A satellite antenna with a built-in compass has to stand clear of the power leads in a drone's arm. This part holds it up. Heights are from the arm's axis.

- Foot: a socket for 12 mm diameter, from 19 to 35 mm.
- Antenna's seat: a socket for 12 mm diameter, from 69 to 78 mm.
- Both ends are glued.
- The antenna weighs 42 g; its cable is tied to the outside.
- Someone lifting the aircraft may catch the antenna, so allow 50 N sideways at 85 mm.
- It must not disturb the compass.
- Rain and crop chemicals; 4,000 a year.

The compass rules out steel, so I take drawn tube of 6061-T6, which isn't magnetic and is stocked at 12 mm. It is sawn to 59 mm, the distance between the floors of the two sockets, tumbled to take off the burrs and anodised against the chemicals.

The hand's knock decides the wall. It bends the tube most where it leaves the foot: 50 N x 50 mm = 2.5 N m. With a 1 mm wall the section modulus is 88 mm³, so the stress is 28 MPa, about a tenth of the yield strength. The antenna's own weight hardly counts.

The ends are glued and the cable is tied on, so there are no holes to drill. The piece weighs about 5.5 g.

CAD program (build123d, mm):

```python
"""Mast, standing on z = 0: its lower end, 19 mm above the arm's axis."""

from math import radians, tan
from build123d import *

Z = Vector(0, 0, 1)
ON_BASE = (Align.CENTER, Align.CENTER, Align.MIN)
CUT = Mode.SUBTRACT
MAST_D = 12
MAST_FROM = 19
MAST_TO = 78


def slope(angle):
    return tan(radians(angle))


def pegs(places, way, d, length, draft=0, mode=Mode.ADD):
    """Round bosses or holes from each place along a way; they narrow by the draft."""
    with Locations(*[Plane(Vector(at), z_dir=way) for at in places]):
        if draft:
            return Cone(d / 2, d / 2 - length * slope(draft), length, align=ON_BASE, mode=mode).solids()
        return Cylinder(d / 2, length, align=ON_BASE, mode=mode).solids()


def peg(at, way, d, length, draft=0, mode=Mode.ADD):
    pegs([at], way, d, length, draft, mode)


d = MAST_D
bore = MAST_D - 2
length = MAST_TO - MAST_FROM
way = Z

with BuildPart() as piece:
    peg((0, 0, 0), way, d, length)
    peg((0, 0, 0), way, bore, length, mode=CUT)

result = piece.part
```
